Until a servo motor is wired up, its power connector needs a cover that keeps dirt off the pins and that a fitter can put on and pull off by hand; 30,000 a year. The connector's round nose is 18 mm long from a 26.5 mm shoulder: first a groove 21.9 mm across and 3 mm long, then an M23 × 1 thread to the open end, with the pins inside. The nose swings about an axis 24 mm behind that shoulder, and nothing on it may reach more than 48 mm from the axis, where the next motor may stand.

A screwed cap would be slow to fit, so this one snaps on. HDPE is tough, cheap and soft enough to flex over a metal thread without marking it, and injection moulding gives the whole shape in one shot.

The cap is 21 mm long and reaches the shoulder, so its closed end, 1.6 mm thick, stays 1.4 mm clear of the nose. The bore tapers from 23.6 mm at the mouth to 23.2 mm, with 0.1 to 0.3 mm of room round the thread. Three ramped nubs near the mouth drop into the groove and catch 0.3 mm behind the thread. Each covers only 14°, so the 1 mm skirt bends between them and needn't stretch.

A rim 28.2 mm across and 5 mm long at the closed end gives the fingers a hold, with three groups of flutes and a flat between each two. Its rounded far corner lies 46.9 mm from the swivel axis, inside the 48 mm limit.

CAD program (OpenSCAD, mm):

```openscad
// Protective cap. Its closed end lies on z = 0. Three ramped nubs snap in behind the M23 thread; the skirt bends between them and isn't stretched.

$fn = 96;
eps = 0.5;

DRAFT = 1;
NOSE_D = 23;
RUN_OUT_L = 3;
COVER_D = 25.5;
COVER_L = 21;
COVER_RIM_D = 28.2;
COVER_RIM_L = 5;
COVER_END = 1.6;
COVER_FLAT = 13.5;
// the cap's room round the thread, and how far its three nubs catch behind it
COVER_PLAY = 0.25;
NUB = 0.3;
NUB_ARC = 14;

COVER_GRIPS = [90, 210, 330];
COVER_FLUTES = [for (group = COVER_GRIPS, k = [-3:3]) group + k * 12.5];

bore = NOSE_D / 2 + COVER_PLAY;
nub = NOSE_D / 2 - NUB;

function slope(angle, length) = length * tan(angle);

function unit(v) = v / norm(v);

// The points of an arc of radius r that rounds corner p between its neighbours a and b
function arc(a, p, b, r) =
    let (
        u = unit(a - p),
        v = unit(b - p),
        half = acos(u * v) / 2,
        centre = p + unit(u + v) * r / sin(half),
        from = p + u * r / tan(half) - centre,
        start = atan2(from[1], from[0]),
        sweep = sign(cross(v, u)) * (180 - 2 * half),
        n = ceil($fn / 4)
    )
    [for (i = [0:n]) centre + r * [cos(start + sweep * i / n), sin(start + sweep * i / n)]];

// A face of (radius, z) points, to revolve about the axis; a third value rounds that corner.
module half_section(points) {
    n = len(points);
    xy = [for (p = points) [p[0], p[1]]];
    polygon([
        for (i = [0:n - 1])
            each len(points[i]) == 3
                ? arc(xy[(i + n - 1) % n], xy[i], xy[(i + 1) % n], points[i][2])
                : [xy[i]]
    ]);
}

module shell() {
    rotate_extrude()
        half_section([
            [0, 0],
            [COVER_RIM_D / 2 - 0.1, 0, 0.8],
            [COVER_RIM_D / 2, COVER_RIM_L],
            [COVER_D / 2 + 0.15, COVER_RIM_L],
            [COVER_D / 2 - 0.05, COVER_L],
            [bore + 0.05, COVER_L],
            [bore - 0.15, COVER_END, 0.6],
            [0, COVER_END]
        ]);
}

module catch() {
    rotate(-NUB_ARC / 2)
        rotate_extrude(angle = NUB_ARC)
            half_section([
                [bore + 0.2, COVER_L],
                [bore, COVER_L - 0.1],
                [nub, COVER_L - 1.5],
                [nub, COVER_L - 2.2],
                [bore - 0.05, COVER_L - RUN_OUT_L - 0.2],
                [bore + 0.2, COVER_L - RUN_OUT_L - 0.2]
            ]);
}

module flute() {
    cylinder(r1 = 0.9, r2 = 0.7, h = COVER_RIM_L + 2 * eps);
}

module flat() {
    size = [2 + 2 * slope(DRAFT, COVER_RIM_L), 10];
    height = COVER_RIM_L + 2 * eps;
    inset = 2 * slope(DRAFT, height);
    linear_extrude(height = height, scale = [1 - inset / size[0], 1 - inset / size[1]])
        square(size, center = true);
}

difference() {
    union() {
        shell();
        for (angle = COVER_GRIPS)
            rotate(angle) catch();
    }
    // Three groups of flutes on the rim, with a flat between each two
    for (angle = COVER_FLUTES)
        rotate(angle) translate([COVER_RIM_D / 2 + 0.1, 0, -eps]) flute();
    for (angle = COVER_GRIPS)
        rotate(angle + 60) translate([COVER_FLAT + 1, 0, -eps]) flat();
}
```
